This is the left wall of a shallow cabinet that is let into a stud wall and carries a fold-down ironing board. Heights are from the panel's lower end, depths from the wall's face.

- Box: 1520 high, reaching 98 behind the wall's face. The inner faces of the two sides are 325 apart, in an opening 365 wide.
- Floor and roof panels, 18 thick, lie flush with the ends. A 6 mm back lies flush with the rear.
- One shelf, 18 thick, has its underside at 539.
- Three cross braces, 51 high and 19 deep, stand against the back with their tops at 539, 859 and 1179. Their front edges are chamfered by 4.
- The front edge enters a 6 mm deep rebate in the face frame.
- The board's pivot plate pulls outward with 300 N on four 4.2 x 16 screws. Two of them enter this panel, at heights 282 and 346, 14 behind the wall's face.
- The installer screws the panel to a stud.
- 3,000 a year, indoors, painted with the cabinet.

Plywood 18 mm thick fits: with two sides the box is 361 wide and leaves 4 mm in the opening. Everything is on the inner face, so the router cuts it from one side.

The panel is 1520 x 104, because the front edge runs 6 mm past the wall's face into the frame. Rebates for floor, roof and back, and housings for shelf and braces, are all 6 mm deep. That locates the parts for gluing and leaves 12 mm of wood. Shelf and brace housings have 0.2 mm of play in height.

Open ends run out past the panel's edge, so no cutter radius is left there. The closed front corners of the brace housings keep a 5 mm radius, which the braces' chamfers clear.

The two pivot pilots are 3 mm across and stop at 15 mm, short of the outer face. Two 3.2 mm through holes, 356 from either end, take the stud screws.

The model, in CadQuery:

```python
"""Left side, its inner face on z = 0. x runs up from 10 below the panel's lower end; y is 0 at the wall's face, and depths behind it are negative."""

import cadquery as cq

HEIGHT = 1540
FRAME_W = 28
BOX_D, PLY, BACK_T = 98, 18, 6  # fits a wall opening of 1521 x 365 x 98
HOUSING, GLUE_PLAY = 6, 0.2  # depth of housings and rebates
FLOOR = FRAME_W
CEILING = HEIGHT - FRAME_W
BACK_Y = BOX_D - BACK_T
BOX_LOW = FLOOR - PLY
BOX_HIGH = CEILING + PLY
SHELF_Z = (549, 869, 1189)
STOWED_Y = -33
BRACE_H = 51
BRACE_T = 19
POCKET_R = 5
BRACE_Y = BACK_Y - BRACE_T
STUD_HOLE, STUD_Y, STUD_Z = 3.2, BOX_D - 63.5, (BOX_LOW + 356, BOX_HIGH - 356)  # for the installer's screws
PILOT_42 = 3
PILOT_DEPTH = 15
BOARD_TOP = 344
CLOTH = 1
PAD_T = 5
PAN_TOP = 14
AXLE_Y, AXLE_Z = STOWED_Y - PAN_TOP - PAD_T - CLOTH, BOARD_TOP - PAN_TOP - PAD_T - CLOTH  # stowed, the board's weight lies behind the axle
PIVOT_FRONT = -16
PIVOT_BACK = 78
PIVOT_HOLES = [(z, y) for z in (-32, 32) for y in (PIVOT_FRONT + 11, PIVOT_BACK - 11)]


def patch(x0, x1, y0, y1):
    """A rectangle between two corners."""
    return cq.Workplane("XY").moveTo((x0 + x1) / 2, (y0 + y1) / 2).rect(abs(x1 - x0), abs(y1 - y0))


def side_cuts(hand):
    """Rebates for top, bottom and back, and housings for shelves and braces; open ends run out past the edge."""
    out = POCKET_R + 1
    front, back = -HOUSING - out, BOX_D + out
    cuts = [(BOX_LOW - out, FLOOR, front, back), (CEILING, BOX_HIGH + out, front, back), (BOX_LOW - out, BOX_HIGH + out, BACK_Y, back)]
    cuts += [(z, z + PLY + GLUE_PLAY, front, back) for z in SHELF_Z[:1]]
    cuts += [(z - BRACE_H, z + GLUE_PLAY, BRACE_Y - GLUE_PLAY, back) for z in SHELF_Z]
    return [(x0, x1, hand * y0, hand * y1) for x0, x1, y0, y1 in cuts]


hand = -1

board = patch(BOX_LOW, BOX_HIGH, -hand * HOUSING, hand * BOX_D).extrude(-PLY)
for cut in side_cuts(hand):
    board = board.cut(patch(*cut).extrude(-HOUSING).edges("|Z").fillet(POCKET_R))

pivot_pilots = [(AXLE_Z + z, hand * (AXLE_Y + y)) for z, y in PIVOT_HOLES if AXLE_Y + y >= 0]

result = (
    board
    .pushPoints(pivot_pilots)
    .hole(PILOT_42, PILOT_DEPTH)
    .pushPoints([(z, hand * STUD_Y) for z in STUD_Z])
    .hole(STUD_HOLE)
)
```
